The battery of a small aircraft sits in a box slung under its main plate. This part closes the front end.

Datum: the middle of the box, at the top face of its floor.
- The floor and the main plate are both 2 mm thick, with 80 mm between them. Each has two slots, 15.5 × 2.2 mm with round ends, at 36 mm either side, which must locate the part.
- The side panels' inner faces are 65.5 mm either side.
- Two 8 mm square posts stand against the back face, centred 61.5 mm either side.
- Two battery stops, 20 mm wide and 50 mm high, bear on the back face 18 mm either side, at mid-height.
- Load: the battery weighs 2.8 kg. Take the 3 g landing case as acting fully forward, 82 N.
- Nothing may stand out below the floor or above the plate.
- 200 a year, and as light as the load allows.

A flat panel of 2 mm carbon-fibre phenolic laminate is enough. Taken as a beam between the posts, it carries 41 N at each stop, 39.5 mm from the post. That gives 1.6 N m on 53 mm³, about 30 MPa.

It is routed from sheet, 130.8 mm wide, which leaves 0.1 mm to each side panel. Two tabs on the top edge and two on the bottom, 14 mm wide, enter the slots and set the panel's place while the adhesive on the posts cures. They reach 1.8 mm into the 2 mm plates and so stay below the far faces.

A router cannot cut a sharp inner corner. A 2.5 mm relief beside each tab removes the fillet that would otherwise hold the panel's edge off the plate. Posts and stops are bonded to the back, so the panel needs no holes.

The part in CadQuery (millimetres):

```python
"""Box front, drawn lying flat: y runs up from the top face of the box's floor, and z forward from the panel's back face."""

import cadquery as cq

BASE_Z = 347  # underside of the main plate, above the ground
PLATE = 2
BOX_X = 67.5
BOX_Z = 267
BOX_H = BASE_Z - BOX_Z
TAB_L = 14
TAB_RELIEF = 2.5
FRONT_TABS = (-36, 36)
start = PLATE + 0.1 - BOX_X
end = BOX_X - PLATE - 0.1
tabs = FRONT_TABS

tab_h = PLATE - 0.2
half = TAB_L / 2
mid = half + TAB_RELIEF / 2
outer = half + TAB_RELIEF

# bottom edge from left to right, then top edge from right to left
panel = cq.Workplane("XY").moveTo(start, 0)
for y, s, corner in ((0, 1, end), (BOX_H, -1, start)):
    for x in tabs[::s]:
        panel = (
            panel.lineTo(x - s * outer, y)
            .threePointArc((x - s * mid, y + s * TAB_RELIEF / 2), (x - s * half, y))
            .lineTo(x - s * half, y - s * tab_h)
            .lineTo(x + s * half, y - s * tab_h)
            .lineTo(x + s * half, y)
            .threePointArc((x + s * mid, y + s * TAB_RELIEF / 2), (x + s * outer, y))
        )
    panel = panel.lineTo(corner, y).lineTo(corner, BOX_H - y)

result = panel.close().extrude(PLATE)
```
